One carriage, driven by a lead screw, slides 50 mm and pulls the rod that turns two latch keys. Datum: the rail's centreline, on the tops of its guide blocks, mid-carriage.

Two guide blocks sit at ±18 along the rail, each with M3 threads 15 apart along it and 20 across. The rod, 12 wide, lies along the rail on the carriage's outer face, held by M4 screws at ±18. The screw's axis runs 39 above the rail line and 5 outward. Its nut has a 10.2 body, a 22 flange and two M3 threads 16 apart, in line with the outward direction. A sensor flag needs M3 threads 15 and 23 below the rail line.

Fixed buffers, 120 apart face to face, end the stroke; they touch 22 below the rail line. The surface behind is 13 from the datum, a cover 27 in front. The screw's bearing blocks, 108 apart, begin 21 above the rail line; the flag's sensors, which stand 1 in front of the datum, begin 29.5 below it. The nut pushes with 170 N at most. 400 a year.

The stroke gives the length: 120 between the buffers less 50 of travel leaves 70. I make a pad 70 long and 9 thick, from 28 below the rail line, where the buffers strike flat ends, to 19 above. Its ends so pass 2 mm under the screw's bearing blocks, and its lower edge 1.5 mm above the sensors.

A neck 8 wide rises from it to a 24 mm square boss for the nut, which spans its 22 mm flange. The nut's push bends this neck. Just above its R6.5 root fillets the lever is 13.5 mm, so 170 × 13.5/(9 × 8²/6) gives 24 MPa, which 6061 carries easily. The boss reaches 7 behind the datum and 17 in front, inside the room given.

The guide blocks' M3 screws pass through the pad, and their heads clear the 12 mm rod by 1.25 mm. Rod and flag screw into threads in the pad.

Pad, neck and boss are milled from one block on both sides. The nut's seat is drilled in a jig, and the piece is anodised.

CAD program (build123d, mm):

```python
"""Latch carriage."""

from functools import cache
from build123d import *

SIDES = (-1, 1)
X, Y, Z = Vector(1, 0, 0), Vector(0, 1, 0), Vector(0, 0, 1)
CLEAR = {3: 3.4, 4: 4.5, 5: 5.5, 6: 6.6, 8: 9}  # ISO 273 medium
GUIDE = (27, 13, 35)
GUIDE_HOLES = [(a * 10, b * 7.5) for a in SIDES for b in SIDES]
GUIDE_H = GUIDE[1]
FLAG_T = 1
FLAG_HOLES = [(13, 0), (21, 0)]
FLAG_OFF = 8
NUT_SEAT = 8
NUT_BORE = 10.5
NUT_BOSS = 24
NUT_HOLES = [(s * 8, 0) for s in SIDES]
LEVER_RISE = 25
LATCH_PAD = (35, -28, 19)
LATCH_PAD_T = 9
LINK_SCREWS = [(s * 18, 0) for s in SIDES]
LATCH_AXIS_Y = 18
LATCH_SCREW_Z = 64
CUT = Mode.SUBTRACT


def at(point, way=Z, x=None):
    """A place whose z points along way."""
    return Plane(origin=point, x_dir=x or (Y if abs(Vector(way).X) > 0.99 else X - Vector(way) * Vector(way).X), z_dir=way).location


def on_y(points, y):
    return [(x, y, z) for x, z in points]


def on_z(points, z):
    return [(x, y, z) for x, y in points]


def both(half):
    """A right half and its mirror image, as one run of corners."""
    return [*half, *[(-c[0], *c[1:]) for c in reversed(half)]]


def rect(u0, u1, v0, v1, r=0):
    return [(u0, v0, r), (u1, v0, r), (u1, v1, r), (u0, v1, r)]


def shifted(corners, du, dv):
    return [(c[0] + du, c[1] + dv, *c[2:]) for c in corners]


def centred(w, h, r=0):
    return rect(-w / 2, w / 2, -h / 2, h / 2, r)


def outline(corners):
    """A sketch through corners (u, v) or (u, v, radius)."""
    with BuildSketch() as sketch:
        Polygon(*[c[:2] for c in corners], align=None)
        for c in corners:
            if len(c) > 2 and c[2]:
                fillet(sketch.vertices().sort_by_distance(c[:2])[0], c[2])
    return sketch.sketch


def across(axis, level):
    """The plane across an axis; it takes (y, z), (x, z) or (x, y)."""
    return Plane.YZ.offset(level) if axis == X else Plane.XZ.offset(-level) if axis == Y else Plane.XY.offset(level)


def prism(axis, corners, start, end, mode=Mode.ADD):
    extrude(across(axis, start) * outline(corners), amount=end - start, dir=axis, mode=mode)


def rod(points, way, d, length, mode=Mode.ADD):
    with Locations(*[at(p, way) for p in points]):
        Cylinder(d / 2, length, align=(Align.CENTER, Align.CENTER, Align.MIN), mode=mode)


def drill(points, way, d, depth):
    rod(points, way, d, depth, CUT)


def clear(points, way, m, depth):
    drill(points, way, CLEAR[m], depth)


def tap_through(points, way, m, depth):
    drill(points, way, m, depth)


LATCH_FLAG = at((0, LATCH_PAD_T + FLAG_T, LATCH_PAD[1] - FLAG_OFF), -Y, Z)


def spots(places, points):
    """Points of a piece, at each of its places."""
    return [(place * Pos(p)).position for place in places for p in points]


LATCH_GUIDES = [at((x, -GUIDE_H, 0), Y, Z) for x, z in LINK_SCREWS]
LATCH_NUT = at((-NUT_SEAT / 2, LATCH_AXIS_Y - GUIDE_H, LATCH_SCREW_Z - LEVER_RISE), X)


@cache
def make_latch_carriage():
    (half, low, high), t, nut = LATCH_PAD, LATCH_PAD_T, LATCH_NUT.position
    with BuildPart() as carriage:
        prism(Y, both([(half, low, 2), (half, high, 2), (NUT_SEAT / 2, high, 6.5), (NUT_SEAT / 2, nut.Z)]), 0, t)
        prism(X, shifted(centred(NUT_BOSS, NUT_BOSS), nut.Y, nut.Z), -NUT_SEAT / 2, NUT_SEAT / 2)
        drill([nut], X, NUT_BORE, NUT_SEAT)
        clear(spots([LATCH_NUT], NUT_HOLES), X, 3, NUT_SEAT)
        clear(spots(LATCH_GUIDES, on_z(GUIDE_HOLES, GUIDE_H)), Y, 3, t)
        tap_through(on_y(LINK_SCREWS, 0), Y, 4, t)
        tap_through(spots([LATCH_FLAG], on_z(FLAG_HOLES, FLAG_T)), -Y, 3, t)
    return carriage.part


result = make_latch_carriage()
```
